- Supports one end of a crossbar between two mast posts; the bar carries a lidar that must not wobble.
- Datum: the corner where the post's inner face meets the crossbar's underside.
- Post: 30 mm profile, with an 8 mm slot for M6 hammer nuts down the middle of that face.
- Crossbar: 30 mm profile lying on top. Its M8 screw comes down 15 mm from the post's face and reaches 19 mm below the bar.
- Load: half of 2 kg at 2 g, 20 N down, plus sideways sway of the mast when branches hit it.
- The crossbar must lift off with the posts standing.
- Outdoors, in rain. 40 a year.

A short length of the same 30 mm profile solves both joints. Standing against the post, its core bore lies 15 mm from the post's face, exactly under the crossbar's screw, and only needs an M8 thread, 25 mm deep.

Two M6 screws hold it to the post's slot. The weight is only 20 N, so one would carry it; the second, 28 mm away, stops the cleat from turning when the mast sways. Their holes have 13 mm counterbores, 9 mm deep, which sink the heads and leave 21 mm of the profile to clamp.

The length comes from stacking these features: screws at 16 and 44 mm from the bottom, then 9.5 mm of metal above the upper counterbore, then the thread. That makes 85 mm. It is sawn, drilled and tapped, with no special tool. An angle bracket would need its own bends and would flex more.

The part in CadQuery (millimetres):

```python
"""Cleat. It stands along z, with its origin in the middle of the profile at the lower end.
The post's face lies at x = -15 and the crossbar's underside at z = 85, so the brief's datum is at (-15, 0, 85); the counterbores open toward +x."""

import cadquery as cq

CLEAR = {6: 6.6}  # clearance holes
PROFILE_30 = dict(size=30, slot=8.2, lip=2.1, cavity=16.5, shoulder=10, core=6, bore=6.8, corner=3, void=(11.5, 4))  # slot 8, for M6 hammer nuts
END_TAP = {8: 25}  # depth of the threads in the profiles' ends
CLEAT_L = 85
CLEAT_SCREWS = (16, 44)


def profile_corners(p):
    """The outside of a slotted profile."""
    half, slot, cavity, under = p["size"] / 2, p["slot"] / 2, p["cavity"] / 2, p["size"] / 2 - p["lip"]
    flank = [(half, slot), (under, slot), (under, cavity), (p["shoulder"], cavity), (p["core"], cavity - p["shoulder"] + p["core"])]
    side = [(x, -y) for x, y in flank] + flank[::-1] + [(half, half)]
    return [(x * c - y * s, x * s + y * c) for c, s in ((1, 0), (0, 1), (-1, 0), (0, -1)) for x, y in side]


def is_corner(edge):
    """Whether an edge along the profile is one of its four outer corners."""
    c = edge.Center()
    return abs(c.x) + abs(c.y) > PROFILE_30["size"] - 1


COUNTERBORE = {6: 13}  # those of 13 mm take a washer

p, length, screw, thread = PROFILE_30, CLEAT_L, 6, 8
void_place, void_d = p["void"]
cross = [(0, z) for z in CLEAT_SCREWS]

# slotted profile
bar = cq.Workplane("XY").polyline(profile_corners(p)).close().extrude(length)
bar = bar.edges("|Z").filter(lambda e: not is_corner(e)).fillet(0.4)
bar = bar.edges("|Z").filter(is_corner).fillet(p["corner"])

# holes along the profile
bar = bar.cut(cq.Workplane("XY").circle(p["bore"] / 2).extrude(length))
bar = bar.cut(
    cq.Workplane("XY")
    .rarray(2 * void_place, 2 * void_place, 2, 2)
    .circle(void_d / 2)
    .extrude(length)
)

# cross holes and their counterbores
bar = bar.cut(cq.Workplane("YZ").pushPoints(cross).circle(CLEAR[screw] / 2).extrude(p["size"], both=True))
bar = bar.cut(
    cq.Workplane("YZ")
    .workplane(offset=p["core"])
    .pushPoints(cross)
    .circle(COUNTERBORE[screw] / 2)
    .extrude(p["size"])
)

# tapped upper end
bar = bar.cut(cq.Workplane("XY", origin=(0, 0, length)).circle(thread / 2).extrude(-END_TAP[thread]))

result = bar
```
